- One of a pair of red devil's horns on the head of a restaurant robot, the chain's mascot. Guests should recognise it across the room.
- It stands on the left of the head's white ABS roof, 167 mm from the middle. The roof is gently domed there and falls outwards by about 10 mm over 60 mm.
- The roof is about 1,246 mm above the floor; with the horn, the robot may reach 1,550 mm.
- A camera in the middle of the roof, 10 mm higher, reads ceiling labels over 120 degrees. The horn should hide as little of its view as possible.
- Some branches order the robot without horns, so the roof has no holes for them.
- Children will pull at it, and it is wiped daily.
- 2,000 a year.

The horn has to be large for the guests and small for the camera. I make it about 143 mm tall with a foot about 60 mm wide, and let it taper fast. The camera's view starts 30 degrees above level, which at 170 mm away is 98 mm above the camera. Only the top 35 mm or so of the horn comes into view, and there it is no more than about 21 mm thick.

With no holes in the roof, it is glued. The underside is cut to the dome, so the whole rim touches and the seam stays thin. ABS on ABS bonds well, and the wide foot helps against pulling.

It is moulded in red material, so scratches don't show white. The wall is 2 mm and the inside is open at the foot. The taper is its own draft, and a plain core leaves from below. The tip is rounded for safety.

The part in CadQuery (millimetres):

```python
"""Left horn."""

import math
import cadquery as cq

HEIGHT = 1256
LAP = 3
LEAN = 8.5  # the uprights lean back
TILT = math.tan(math.radians(LEAN))
MAST_Y = 182
MAST_EDGE = 16
CHIN_Z = 1112
HEAD_ROWS = [
    (215, 985, 251, 985, 41.5, 41.5, 0), (215, 1010, 251, 1010, 41.5, 41.5, 0), (215, 1035, 251, 1038, 41.5, 41.5, 0), (215, 1057, 251, 1075, 41.5, 42, 0),
    (215, 1076, 251, 1125, 42, 50, 0), (211, 1091, 251, 1176, 43, 72, 1), (203, 1103, 245, 1214, 45, 95, 5), (190, 1110, 218, 1237, 48, 116, 10),
    (168, CHIN_Z, 176, 1247, 51, 134, 14), (120, CHIN_Z, 120, 1253, 54, 150, 18), (60, CHIN_Z, 60, HEIGHT, 56, 160, 20), (0, CHIN_Z, 0, HEIGHT, 56, 162, 20)]
HEAD_DRAFT = math.tan(math.radians(1.8))
HORN_X, HORN_Y, HORN_Z = 167, -37, 1236
HORN = [(31, 0), (29.5, 30), (20, 62), (11, 105), (7.5, 146)]  # radius, height
Y = cq.Vector(0, 1, 0)


def mast_y(z):
    """The y of the uprights' axes at height z."""
    return MAST_Y - TILT * z


def curve(poles):
    """A smooth curve inside a polygon: its points, and the tangents and parameters for a spline through them."""
    last = len(poles) - 3
    points = [poles[0]]
    for k in range(1, last):
        a, b, c = poles[k:k + 3]
        before = a + (b - a) * ((k - max(k - 2, 0)) / (k + 1 - max(k - 2, 0)))
        after = b + (c - b) * (1 / (min(k + 2, last) - k + 1))
        points.append((before + after) * 0.5)
    points.append(poles[-1])
    tangents = [(poles[1] - poles[0]) * 3, (poles[-1] - poles[-2]) * 3]
    return points, dict(tangents=tangents, parameters=[float(k) for k in range(last + 1)], scale=False)


def eased(rings, steps):
    """Rings at close steps on smooth curves inside the given ones: a loft through few sections bulges."""
    rings = [[a * 2 - b for a, b in zip(*rings[:2])], *rings, [b * 2 - a for a, b in zip(*rings[-2:])]]
    out = []
    for k in range((len(rings) - 3) * steps + 1):
        span = min(k // steps, len(rings) - 4)
        t = k / steps - span
        share = ((1 - t) ** 3 / 6, (3 * t ** 3 - 6 * t * t + 4) / 6, (-3 * t ** 3 + 3 * t * t + 3 * t + 1) / 6, t ** 3 / 6)
        out.append([a * share[0] + b * share[1] + c * share[2] + d * share[3] for a, b, c, d in zip(*rings[span:span + 4])])
    return out


def head_section(ring):
    points, options = curve(ring)
    return cq.Wire.assembleEdges([cq.Edge.makeSpline(points, **options), cq.Edge.makeLine(ring[-1], ring[0])])


def head_body():
    """The head behind its parting plane, and a little past it."""
    rings = []
    for xi, zi, xo, zo, low, high, bulge in HEAD_ROWS:
        start, span = cq.Vector(xi, 0, zi), cq.Vector(xo - xi, 0, zo - zi)

        def inside(d):
            return cq.Vector(HEAD_DRAFT * d, d, 0)

        def outside(d):
            return cq.Vector(span.Length - HEAD_DRAFT * d - 0.04 * max(d - 60, 0), d, 0)

        belly = (inside(low) + outside(high)) * 0.5 + Y * bulge
        shape = [inside(-LAP - 1), inside(low - MAST_EDGE), inside(low), inside(low) + (belly - inside(low)).normalized() * 12, belly,
                 outside(high) + (belly + Y * bulge - outside(high)).normalized() * (12 + bulge / 4), outside(high), outside(high - MAST_EDGE), outside(high / 3), outside(-LAP - 1)]
        points = [start + span.normalized() * p.x - Y * p.y for p in shape]
        rings.append([p + Y * mast_y(p.z) for p in points])
    rings += [[cq.Vector(-p.x, p.y, p.z) for p in ring] for ring in rings[-2::-1]]
    return cq.Solid.makeLoft([head_section(ring) for ring in eased(rings, 2)])


def horn_body(wall=0):
    flank = [(r - wall, z - wall * (z == 0)) for r, z in HORN]
    (foot, low), (tip, high) = flank[0], flank[-1]
    points, options = curve([cq.Vector(r, z, 0) for r, z in flank])
    return (
        cq.Workplane("XZ", origin=(HORN_X, HORN_Y, HORN_Z))
        .moveTo(0, low)
        .lineTo(foot, low)
        .spline(points, **options)
        .radiusArc((0, high + tip * 0.9), -tip)
        .close()
        .revolve(360, (0, 0, 0), (0, 1, 0))
    )


def make_right_horn():
    return horn_body().cut(horn_body(2)).cut(cq.Workplane(obj=head_body()))


result = make_right_horn().mirror("YZ")
```
